The shell joins a patient's calf to the shank of a powered leg frame. It must fit left and right legs alike.

Requirements, measured from the middle of the mount on the calf's outer side:
- Mount: flat, 60 mm fore and aft, 36 mm high, with M5 threads 12 mm above and below and 21 mm before and behind the middle.
- Padded calf: 120 mm wide, 144 mm deep, corners R40; its centre lies 32 mm behind the mount's middle. Nothing may stand out toward it.
- Two 25 mm straps run round the calf 36 mm above and below the middle. Each is pinned at the rear centre by a 5 mm post, whose flat head, 10 mm wide and 1.2 mm high, lies on the calf's side.
- Their 40 mm buckles rest on the outer side, centred 44 mm behind the mount's middle.
- Load: the knee gives 100 N m, 221 mm higher up, so 450 N forward or back.
- Skin contact through pads; wiped with disinfectant.
- Yearly need: 120.

A strip that follows the calf's outer side and rear can be laser-cut flat and rolled, with no tool for this shape. The open front lets the leg in.

The load acts about 62 mm from the side wall: 450 N × 62 mm = 28 N m. Two bands 30 mm high and 4 mm thick have a section modulus of 160 mm³, so they see 175 MPa. That suits 7075-T6, and the R40 bend is ten times the thickness.

The bands lie under the straps, with a gap between them at the rear to save mass. The side wall keeps the full 102 mm height under most of each buckle, and narrows to a 40 mm ear at the front of the mount. Countersinks on the limb's side keep the M5 heads flush under the pad. In plain holes the posts' heads would stand 1.2 mm out toward the calf, so each post hole has a counterbore on that side, 10.5 mm wide and 1.2 mm deep. It leaves 2.8 mm of wall, on the load's line, where the bands bend little. Everything is symmetrical about mid-height, so the same piece turns over for the other leg. Anodising stands up to wiping.

CAD program (build123d, mm):

```python
"""Calf shell. The origin is the middle of the padded calf; x points to the mount (here called the clamp), y forward, z along the limb.
The middle of the mount's face is at (64, 32, 0)."""

from functools import cache
from math import cos, hypot, radians, sin
from build123d import *

CLEAR = {3: 3.4, 4: 4.5, 5: 5.5, 6: 6.6}  # ISO 273 medium
SINK = {4: 9, 5: 11.2}  # ISO 10642
CALF_CUFF = (60, 72, 40)
CALF_BACK = 32
CALF_STRAPS = (-36, 36)
CALF_BAND_W = 30
CALF_SHELL_W = 2 * CALF_STRAPS[1] + CALF_BAND_W
SHELL_T = 4
CALF_SHELL_SCREWS = [(x, y) for x in (-12, 12) for y in (-21, 21)]
CLAMP_W = 60
CLAMP_HEAD = (36, 9)
POST_SINK = (10.5, 1.2)  # counterbore that takes the head of a strap's post: diameter, depth
SUB = Mode.SUBTRACT
DOWN = (Align.CENTER, Align.CENTER, Align.MAX)
X, Y, Z = Vector(1, 0, 0), Vector(0, 1, 0), Vector(0, 0, 1)


def polar(r, angle):
    return r * cos(radians(angle)), r * sin(radians(angle))


def facing(point, out):
    return Plane(origin=point, z_dir=out).location


def holes(mouths, d, depth, out=Z, sink=0):
    """Holes in a face that looks toward out, countersunk to the diameter sink."""
    with Locations(*[facing(mouth, out) for mouth in mouths]):
        Cylinder(d / 2, depth, align=DOWN, mode=SUB)
        if sink:
            Cone(d / 2, sink / 2, (sink - d) / 2, align=DOWN, mode=SUB)


def rect(x0, x1, y0, y1, r=0):
    with BuildSketch(mode=Mode.PRIVATE) as outline:
        with Locations(((x0 + x1) / 2, (y0 + y1) / 2)):
            RectangleRounded(x1 - x0, y1 - y0, r) if r else Rectangle(x1 - x0, y1 - y0)
    return outline.sketch


def prism(sketch, z0, z1, mode=Mode.ADD, plane=Plane.XY):
    """Extrudes a sketch from z0 to z1 of a plane."""
    extrude(plane.offset(z0) * sketch, z1 - z0, dir=plane.z_dir, mode=mode)


def stations(strip):
    """A strip is (thickness, start, heading, run); a run has straights and (angle, inner radius) bends, and the thickness lies on its left.
    Gives start, middle and end of each stretch, as (point, heading)."""
    t, point, heading, run = strip
    point, out = Vector(point), []
    for stretch in run:
        if isinstance(stretch, tuple):
            angle, r = stretch
            arm = r + t if angle > 0 else -r
            centre = point + Vector(polar(arm, heading + 90))
            out.append([(centre - Vector(polar(arm, heading + 90 + f * angle)), heading + f * angle) for f in (0, 0.5, 1)])
        else:
            out.append([(point + Vector(polar(f * stretch, heading)), heading) for f in (0, 0.5, 1)])
        point, heading = out[-1][-1]
    return out


def bent(strip):
    """The section of a bent strip."""
    stretches = stations(strip)
    with BuildSketch(mode=Mode.PRIVATE) as outline:
        with BuildLine():
            for stretch in stretches:
                for side in (0, strip[0]):
                    a, b, c = [p + Vector(polar(side, h + 90)) for p, h in stretch]
                    Line(a, c) if stretch[0][1] == stretch[2][1] else ThreePointArc(a, b, c)
            for p, h in (stretches[0][0], stretches[-1][-1]):
                Line(p, p + Vector(polar(strip[0], h + 90)))
        make_face()
    return outline.sketch


def shell_strip(cuff, front):
    a, b, r = cuff
    return SHELL_T, (a, front), 270, [front + b - r, (-90, r), 2 * (a - r), (-45, r), 3]


def corners(shell, strip):
    """The short edges at the two ends of a bent strip."""
    stretches = stations(strip)
    ends = [p + Vector(polar(strip[0] / 2, h + 90)) for p, h in (stretches[0][0], stretches[-1][-1])]
    return [edge for edge in shell.edges() if abs(edge.length - strip[0]) < 0.01 and any(hypot(edge.center().X - p.X, edge.center().Y - p.Y) < 0.01 for p in ends)]


CALF_SHELL_STRIP = shell_strip(CALF_CUFF, CALF_BACK + CLAMP_W / 2)
CALF_SHELL_SINKS = [(CALF_CUFF[0], CALF_BACK + y, z) for z, y in CALF_SHELL_SCREWS]


def sunk(blank, mouths):
    with BuildPart() as shell:
        add(blank)
        holes(mouths, CLEAR[5], SHELL_T, -X, SINK[5])
    return shell.part


def calf_shell_blank():
    """Two bands round the calf, on one spine with an ear for the clamp."""
    a, b, r = CALF_CUFF
    with BuildPart() as shell:
        prism(bent(CALF_SHELL_STRIP), -CALF_SHELL_W / 2, CALF_SHELL_W / 2)
        prism(rect(-2 * b, r - b + 10, CALF_BAND_W - CALF_SHELL_W / 2, CALF_SHELL_W / 2 - CALF_BAND_W, 9), -2 * a, 2 * a, SUB, Plane.YZ)
        for s in (-1, 1):
            prism(rect(b - r - 3, 2 * b, *sorted((s * (CLAMP_HEAD[0] / 2 + 2), s * b)), 12), -2 * a, 2 * a, SUB, Plane.YZ)
        fillet(corners(shell, CALF_SHELL_STRIP) + [e for e in shell.edges().filter_by(Axis.X) if e.center().Y > 0 and abs(e.center().Z) > CALF_SHELL_W / 2 - 0.01], 5)
        holes([(0, -b, z) for z in CALF_STRAPS], CLEAR[5], SHELL_T, Y)
        holes([(0, -b, z) for z in CALF_STRAPS], *POST_SINK, Y)  # the posts' heads lie flush on the calf's side
    return shell.part


@cache
def make_calf_shell():
    return sunk(calf_shell_blank(), CALF_SHELL_SINKS)


result = make_calf_shell()
```
